The hand tiller of an outboard motor swings through 100 degrees on a cast 28 mm spigot, inside a cast bracket. The bracket's bore is 28 mm deep and tapers from 33.9 mm at its mouth to 33.0 mm. A wave washer, 45 mm across, presses toward the bracket's face with 420 N to keep the tiller where it is left; 2 mm is free between washer and bracket. Neither casting is machined here, and they must not rub on each other. A 200 N sideways push on the grip tries to tip the spigot with 44 N m. Salt spray, no regular greasing, 5,000 a year.

Two rough castings and no grease call for a plastic bearing, so I mould a flanged bush in acetal.

The sleeve follows the bracket's taper, from 33.5 down to 32.7 mm, so it slides in with about 0.2 mm all round and needs no machining. Its bore runs from 29 to 28.4 mm, which gives the core its draft and leaves the spigot 0.2 mm at the tight end. The wall stays between 2 and 2.3 mm throughout, so it shrinks evenly.

Tipping loads the ends of the bore most: 6 × 44,000 / (28 × 27.5²) = 12 MPa, which acetal carries easily. The length uses nearly all of the 28 mm for that reason. The flange fills the 2 mm gap and is 47 mm across, so the whole wave washer runs on plastic.

The model, in OpenSCAD:

```openscad
// Tiller bush.

$fn = 96;

SPIGOT_D = 28;
BUSH_D = 33;
BUSH_FLANGE = 2;
BUSH_L = 28;

rotate_extrude()
    polygon([
        [SPIGOT_D / 2 + 0.5, -BUSH_FLANGE],
        [23.5, -BUSH_FLANGE],
        [23.5, 0],
        [BUSH_D / 2 + 0.25, 0],
        [BUSH_D / 2 - 0.17, BUSH_L - 0.5],
        [SPIGOT_D / 2 + 0.2, BUSH_L - 0.5],
    ]);
```
